- Long cover of an actuator's screw and nut. It keeps the nut from turning (3.6 N m with the motor blocked) and holds the limit switches. No axial load; outdoors; 50,000 a year.
- Origin on the rod's axis at the gear plate's face. The ends rest on gaskets at 1 and 251 mm.
- Rear: round spigot 26.4 across. A flat pad, 18.9 from the axis on the +x side, has an M4 thread at 8 mm. Two M3 screws press from outside at ±135 degrees.
- Front: a cap with a countersunk M4 at 245 mm, also on +x. Its head is a small one, 6 across.
- Motor: 38 across, its axis at x = -34.5.
- Nut: two grooves 2.2 wide at x = 10, their floors at y = ±9.7.
- Switch carrier: a strip 17.4 wide and 1.1 thick with edges leaning 16 degrees, its inner face at x = 17.4. It slides in from one end.

The nut needs guiding and the switches need holding along the whole length, so the same section serves everywhere. That is an extrusion. A plain tube would need separate rails.

The back is round, radius 15, and passes the motor with 0.5 mm to spare. With a 1.6 mm wall it slips over the spigot with 0.2 mm a side. The sides lean in by 16 degrees to a flat 20.5 mm from the axis, which lies against the pad and takes both M4 screws.

Inside, two keys 2 mm wide run in the nut's grooves with 0.1 mm of play on each flank. At 3.6 N m each takes about 170 N. Two lips leave a 1.5 mm slot for the 1.1 mm strip.

The bar is sawn and milled square to 250 mm, and the hollow is chamfered by 0.3 so that the nut and strip enter freely. The front hole is sunk to 6.4 mm, which leaves a 0.5 mm land. Anodising suits outdoor use.

The part in CadQuery (millimetres):

```python
"""Housing. z = 0 is its rear end, 1 mm in front of the gear plate's face."""

from math import cos, radians, sin, tan
import cadquery as cq

STROKE = 200
REAR_SCREW_Z = 8  # all three screws at the housing's root
HOUSING_R, HOUSING_FLAT, HOUSING_LEAN, HOUSING_CORNER = 15, 20.5, 16, 1
HOUSING_WALL = 1.6
GROOVE_LIP_X, GROOVE_LIP_T, GROOVE_LIP_Y = 16.3, 1.1, 7.3  # lips that hold the switch carrier
KEY_X = 10
KEY_W = 2
KEY_Y = 9.9
HOUSING_LEAD_IN = 0.3  # round the hollow at both ends
SEAL_FITTED = 1
HOUSING_END = STROKE + 51
HOUSING_L = HOUSING_END - SEAL_FITTED
FRONT_SCREW_Z = HOUSING_END - 6
FRONT_SINK_D = 6.4
CLOSE_FIT = 4.2  # holes for the two M4 screws that keep the gaskets squeezed


def polar(radius, angle):
    return (radius * cos(radians(angle)), radius * sin(radians(angle)))


def taper(length, angle):
    return abs(length) * tan(radians(angle))


def housing_body(grow=0, corner=HOUSING_CORNER):
    """Round back, two leaning sides and the flat."""
    r, x = HOUSING_R + grow, HOUSING_FLAT + grow
    tx, ty = polar(r, 90 - HOUSING_LEAN)
    y = ty - taper(x - tx, HOUSING_LEAN)
    return (
        cq.Workplane("XY")
        .moveTo(tx, -ty)
        .lineTo(x, -y)
        .lineTo(x, y)
        .lineTo(tx, ty)
        .threePointArc((-r, 0), (tx, -ty))
        .close()
        .extrude(HOUSING_L)
        .edges("|Z and >X")
        .fillet(corner)
    )


def rounded_box(width, height, radius, at=(0, 0)):
    return (
        cq.Workplane("XY")
        .box(width, height, HOUSING_L, centered=(True, True, False))
        .edges("|Z")
        .fillet(radius)
        .translate((at[0], at[1], 0))
    )


def key(side):
    """One of the housing's two keys."""
    return rounded_box(KEY_W, 4, 0.4, (KEY_X, side * (KEY_Y + 2)))


hollow = housing_body(-HOUSING_WALL, corner=0.5)
for side in (1, -1):  # keys for the nut, and lips over the switch carrier
    hollow = hollow.cut(key(side))
    hollow = hollow.cut(rounded_box(GROOVE_LIP_T, 4, 0.4, (GROOVE_LIP_X + GROOVE_LIP_T / 2, side * (GROOVE_LIP_Y + 2))))

housing = housing_body().cut(hollow)
rims = [edge for end in housing.faces("|Z").vals() for edge in end.innerWires()[0].Edges()]
housing = housing.newObject(rims).chamfer(HOUSING_LEAD_IN)

flat = cq.Workplane("YZ", origin=(HOUSING_FLAT, 0, 0))
housing = (
    housing.copyWorkplane(flat)
    .pushPoints([(0, REAR_SCREW_Z - SEAL_FITTED)])
    .hole(CLOSE_FIT, HOUSING_WALL + 0.5)
)
housing = (
    housing.copyWorkplane(flat)
    .pushPoints([(0, FRONT_SCREW_Z - SEAL_FITTED)])
    .cskHole(CLOSE_FIT, FRONT_SINK_D, 90, HOUSING_WALL + 0.5)
)

result = housing
```
